Design the lid of a dry electronics housing that goes down to 200 m in the sea, where 2 MPa press on it from outside. Foam lies over it and leaves little height.

Datum: centre of the housing's top face, up positive; mm.

- Housing, anodised aluminium: 80 × 160 with R6 corners; a rib of radius 5.5 stands out at x ±40.5, y 0.
- Opening: 66 × 136, R10 corners.
- A groove for a 2 mm O-ring surrounds the opening in the housing's face, its middle 3.4 outside the edge.
- M3 threads at (±33, ±75) and (±40.5, 0).
- The foam's underside is at +5.5, with pockets 10 across over the screws.
- Leads inside rise to −3.
- Inner pressure never exceeds the outer by more than 0.1 bar.
- 150 a year.

The sea pushes the lid shut, so six M3 screws need only squeeze the O-ring. The plate itself is the problem: foam limits it to 5.5 mm above the face.

At 5 mm, resting freely on the opening's edge, its middle would see 0.61 × 2 × 66² / 5² = 213 MPa, against a yield of 276 for 6061-T6. So it grows inward. A solid pad 1.5 thick fills the opening with 0.2 mm clearance all round and brings the middle to 6.5 mm: 0.61 × 2 × 66² / 6.5² = 126 MPa, a factor of 2.2. If the rim were held fully rigid, the 5 mm edge would see about 174 MPa, still below yield.

The pad also locates the lid while the screws go in, and stays 1.5 mm above the leads. The outline follows the housing, ribs included, so the face seals on full width. Round the pad the underside is flat, since the groove is in the housing. It is milled from plate, chamfered 0.4 on top and anodised black.

CAD program (build123d, mm):

```python
"""Housing lid."""

from build123d import *

TUBE_L = 144
CAP_T = 8
HULL_Y = TUBE_L / 2 + CAP_T
BOX_L = 80
BOX_W = 2 * HULL_Y
BOX_R = 6
BOX_ROOM = (66, 136)
BOX_POCKET_R = 10
LID_T = 5
LID_PILOT = 1.5
BOX_RIB_X, BOX_RIB_R, BOX_RIB_FILLET = 40.5, 5.5, 7.5
LID_SCREWS = [(s * x, y) for s in (-1, 1) for x, y in ((33, -75), (BOX_RIB_X, 0), (33, 75))]
CLEAR = {1.6: 1.8, 2: 2.4, 2.5: 2.9, 3: 3.4, 4: 4.5, 5: 5.5, 6: 6.6}


def box_room(grow):
    """The plan of the housing's room, grown all round."""
    with BuildSketch() as plan:
        RectangleRounded(*[size + 2 * grow for size in BOX_ROOM], BOX_POCKET_R + grow)
    return plan.sketch


def box_plan():
    """The housing's outline; a rib on each long wall takes a screw of the lid."""
    with BuildSketch() as plan:
        RectangleRounded(BOX_L, BOX_W, BOX_R)
        with GridLocations(2 * BOX_RIB_X, 0, 2, 1):
            Circle(BOX_RIB_R)
        fillet(plan.vertices().filter_by(lambda v: 1 < abs(v.Y) < BOX_RIB_R and abs(abs(v.X) - BOX_L / 2) < 1e-3), BOX_RIB_FILLET)
    return plan.sketch


with BuildPart() as lid:
    extrude(box_plan(), LID_T)
    chamfer(lid.faces().sort_by(Axis.Z)[-1].edges(), 0.4)
    extrude(box_room(-0.2), -LID_PILOT)
    with Locations(*LID_SCREWS):
        Hole(CLEAR[3] / 2)

result = lid.part
```
